We need the sliding anchor that holds one finger cord of a wrist-driven hand prosthesis and sets its length. Measure from the front face of the wall that the adjusting screw bears on. An M3 screw stands 14 mm forward out of that wall and turns without moving along. The anchor slides toward the wall by 8 mm and must not rotate. Its channel in the nylon cuff is 6.5 mm square and runs from the wall to 21 mm ahead of it. At the slackest setting the cord has to leave at least 35 mm ahead of the wall. The cord is 1 mm nylon and is knotted. It pulls forward and 17° downward with up to 100 N, and swings up and down as the wrist bends. A clinic must be able to reach the knot at any setting. Sweat and soapy water get to it. We make 450 a year.

A square bar in a square channel cannot turn, so the screw alone moves it. I saw it from 6 x 6 mm 6061-T6, 29 mm long, which puts the nose 37 mm ahead of the wall at the slack end. It is then drilled, tapped and anodised against sweat.

The M3 thread is 15.5 mm deep, since the screw enters 14 mm when the slider is right back. At the slack end 6 mm is still engaged, two diameters.

The cord enters a 1.6 mm hole in the nose. A countersink would leave an edge where it meets the hole, and that edge can saw the cord as it swings. So the hole's mouth is rounded with a 1 mm radius, which opens it to 3.6 mm, and is polished before anodising. The cord is knotted in a 3.5 mm well drilled from underneath, 4 mm behind the nose. Drawn fully in, the well still lies about 2 mm outside the channel, so the knot can be reached. The section beside the well is about 21 mm², so a straight pull of 100 N gives 5 MPa. The bar is stressed most at the slack end, where it leaves the channel 16 mm behind the nose. There the cord's downward 29 N bends the tapped section, of 35 mm³, with 13 MPa, and the forward pull adds 3 MPa. That makes about 17 MPa, and 6061-T6 yields at 240 MPa.

The model, in FreeCAD:

```python
"""Tensioner. The threaded bar: square aluminium, tapped M3 for its screw. The cord enters the nose, on x = 0, and is knotted in a well underneath. X runs toward the screw's wall. TENSIONER_X and THRUST_FRONT place the nose at the slack end and the wall's front face, both measured from the cuff's pivot."""

import FreeCAD as App
import Part
from FreeCAD import Vector

M3_PITCH = 0.5
TENSIONER_W = 6
TENSIONER_R = 0.5
TENSIONER_X = 10.5
TENSIONER_TRAVEL = 8
TENSIONER_TAP_L = 15.5
TENSIONER_DRILL_L = 17.5
NOSE_BORE, NOSE_MOUTH_R, NOSE_WELL_X, NOSE_WELL_D, NOSE_WELL_DEEP = 1.6, 1, 4, 3.5, 3.8  # the cord and its knot
THRUST_FRONT = 47.5
TENSIONER_L = THRUST_FRONT - TENSIONER_TRAVEL - TENSIONER_X


def drilling(start, way, d, depth):
    """A blind hole with the point of a 118 degree drill."""
    hole = Part.makeCylinder(d / 2, depth, start, way)
    point = Part.makeCone(d / 2, 0, 0.3 * d, start + way * depth, way)
    return hole.fuse(point)


part = Part.makeBox(TENSIONER_L, TENSIONER_W, TENSIONER_W, Vector(0, -TENSIONER_W / 2, -TENSIONER_W / 2))
part = part.makeFillet(TENSIONER_R, [e for e in part.Edges if e.Length > TENSIONER_L - 0.01])
part = part.cut(Part.makeCylinder(NOSE_BORE / 2, NOSE_WELL_X, Vector(0, 0, 0), Vector(1, 0, 0)))
mouth = [
    e for e in part.Edges
    if isinstance(e.Curve, Part.Circle)
    and abs(e.CenterOfMass.x) < 0.01
    and abs(e.Curve.Radius - NOSE_BORE / 2) < 0.01
]
part = part.makeFillet(NOSE_MOUTH_R, mouth)  # the cord swings over it: polish before anodising
part = part.cut(drilling(Vector(NOSE_WELL_X, 0, -TENSIONER_W / 2), Vector(0, 0, 1), NOSE_WELL_D, NOSE_WELL_DEEP))
part = part.cut(drilling(Vector(TENSIONER_L, 0, 0), Vector(-1, 0, 0), 3 - M3_PITCH, TENSIONER_DRILL_L))
part = part.cut(Part.makeCylinder(1.5, TENSIONER_TAP_L, Vector(TENSIONER_L, 0, 0), Vector(-1, 0, 0)))

result = part
Part.show(result)
```
